One air line runs up the forearm to a powered glove and has to divide in two, twice over. We need the fitting for those two places. It hangs in the tubing on the arm, with nothing else holding it, so it should be small, light and free of corners. Each of its three openings takes a brass hose barb whose plain end is 2.7 mm in diameter and goes in 3.5 mm, with a 1.5 mm bore; the tubes on the barbs are 4 mm outside. One line comes from behind, and both branches carry on forward. Pressure is 1.65 bar at most, with suction of 0.45 bar at times. The total is 40 a year.

Three passages meeting inside a piece 12.5 mm long would need drilling from three angles if it were machined. Printed in resin it is airtight in one step, and 40 a year don't pay for a mould. It prints standing on its stem, so liquid resin drains from the passages.

Each mouth is a 3 mm socket, 3.5 mm deep, which leaves 0.15 mm a side for epoxy, with a small lead-in for the barb. The arms are 5.6 mm across at the mouth, so 1.3 mm of wall surrounds each socket; at 1.65 bar that is hardly stressed. The stem is 7 mm.

The arms spread 24° to each side. That leaves about 0.9 mm of resin between the two sockets at their inner ends, and 2.9 mm between 4 mm tubes even if they are pushed right home. A web fills the fork nearly to the mouths, so a knock can't split the arms apart. Between the mouths it leaves a notch 1.8 mm wide and 1.1 mm deep, which could catch a thread; a drop of the barbs' epoxy fills it.

The outer rims of the three mouths and the web's front edges are rounded to 0.5 mm. Left square they would be corners against the arm, the stem's above all, as its rim stands 1.5 mm proud of its tube. An arm's mouth has 1 mm of face outside its lead-in, so there is room, and half of that stays flat.

The model, in build123d:

```python
"""Forearm Y."""

from typing import NamedTuple
from build123d import *

AIR_D = 1.5  # through barbs and Y-pieces
BARB_D = 2.7
BARB_IN = 3.5
BARB_LEAD = 0.3
GLUE_GAP = 0.3  # across a socket or slot, for epoxy


class Wye(NamedTuple):
    stem_d: float
    stem: float
    arm_d: float
    arm: float
    spread: float  # degrees to each side


FOREARM_Y = Wye(7, 4.2, 5.6, 8, 24)
CROTCH_SINK = 0.1  # a web fills the fork of each forearm Y to within this of its arms
WYE_R = 0.5  # on the rims of its mouths and the web's front edges, as it lies on the arm
SPLIT_LIFT = 3.3  # this and the next line are for a Y with a foot and a peg; this one has neither
PEG_X, PEG_L, PEG_W, PEG_H, FOOT_L, FOOT_W = 5.3, 4, 3.2, 3, 8, 5
DOWN = (Align.CENTER, Align.CENTER, Align.MAX)


def ports(y):
    """Stem, left arm, right arm; z points out of each mouth."""
    return [Pos(-y.stem, 0) * Rot(0, -90, 0), *(Rot(0, 0, way * y.spread) * Pos(y.arm, 0) * Rot(0, 90, 0) for way in (1, -1))]


y = FOREARM_Y
footed = False

stem, *arms = ports(y)
socket = (BARB_D + GLUE_GAP) / 2
with BuildPart() as body:
    with BuildSketch() as half:
        with Locations((-y.stem, 0)):
            Rectangle(y.stem + y.stem_d / 2, y.stem_d / 2, align=Align.MIN)
        fillet(half.vertices().group_by(Axis.X)[-1].sort_by(Axis.Y)[-1], y.stem_d / 2 - 0.2)
    revolve(axis=Axis.X)
    with Locations(*arms):
        Cone(y.stem_d / 2 - 0.15, y.arm_d / 2, y.arm, align=DOWN)
    if footed:
        with BuildSketch(Plane((PEG_X - 1, 0, 0))):
            SlotOverall(FOOT_L, FOOT_W)
        extrude(amount=-SPLIT_LIFT)
        with BuildSketch(Plane((PEG_X, 0, -SPLIT_LIFT))):
            SlotOverall(PEG_L, PEG_W)
        extrude(amount=-PEG_H)
        chamfer(body.faces().sort_by(Axis.Z)[0].edges(), BARB_LEAD)
    else:
        # so far the mouths are the only flat faces
        fillet(body.faces().filter_by(GeomType.PLANE).edges(), WYE_R)
        # the web is rounded before it joins the arms
        with BuildPart(mode=Mode.PRIVATE) as web:
            with BuildSketch():
                Polygon((0, 0), *[(arm.position.X - CROTCH_SINK, arm.position.Y) for arm in arms[::-1]], align=None)
            extrude(amount=y.arm_d / 2 - CROTCH_SINK, both=True)
            fillet(web.edges().filter_by(Axis.Y), WYE_R)
        add(web.part)
    Sphere(AIR_D / 2 + 0.1, mode=Mode.SUBTRACT)
    for port, run in zip((stem, *arms), (y.stem, y.arm, y.arm)):
        with Locations(port):
            Cylinder(AIR_D / 2, run, align=DOWN, mode=Mode.SUBTRACT)
            Cylinder(socket, BARB_IN, align=DOWN, mode=Mode.SUBTRACT)
            Cone(socket, socket + BARB_LEAD, BARB_LEAD, align=DOWN, mode=Mode.SUBTRACT)

result = body.part
```
